A suspension strut on a cleaning robot ends in an eye with a 6.03 mm bore, 11 mm wide, which needs a fixed pin to swing on by about 1 degree. The eye's middle lies 10.5 mm outside the face of a 3 mm steel bracket that has a 4.5 mm hole on the pin's axis. The strut pushes across the pin with up to 190 N; dust reaches the joint, and the year's build takes 6,000.

The bracket's 4.5 mm hole suggests an M4 screw right through, so the post is a sleeve that the screw clamps to the bracket. Its foot is 12 mm wide and stands the eye off by 4.8 mm. The pin is 5.98 mm in diameter and ends 16.2 mm from the bracket, which gives the eye 0.4 mm of end play under the screw's head.

With a 4.2 mm bore the pin's wall is only 0.89 mm. A clamping force of 3 kN presses its 14.2 mm² to 211 MPa, and the 9 mm² of its chamfered tip to 331 MPa. The strut adds 190 × 5.7/15.9 = 68 MPa of bending at the shoulder. Mild steel would yield at about 235 MPa, so I take 42CrMo4.

At the foot, 190 N × 10.5 mm = 2 N m tries to tip the post. Over a 6 mm radius that needs 333 N of clamping, a ninth of what the screw gives. The post is turned and drilled from bar, faced to length and blackened, which adds hardly any thickness to the pin.

The model, in build123d:

```python
"""Strut post. The strut's eye swings on it."""

from build123d import *

def outline(points, plane=Plane.XY):
    """A polygon; a third number rounds that corner."""
    with BuildSketch(plane) as sketch:
        Polygon(*[p[:2] for p in points], align=None)
        for x, y, r in (p for p in points if len(p) == 3):
            fillet(sketch.vertices().sort_by_distance((x, y))[0], r)
    return sketch.sketch


def revolved(points):
    """A body turned about Z from its half section, given as radius and height."""
    return Solid.revolve(outline(points, Plane.XZ).face(), 360, Axis.Z)


POST_L = 16.2
STRUT_POST_PROFILE = [(6, 0), (6, 4.8), (2.99, 4.8), (2.99, POST_L - 0.3), (2.7, POST_L)]

with BuildPart() as post:
    add(revolved([(2.1, 0), *STRUT_POST_PROFILE, (2.1, POST_L)]))

result = post.part
```
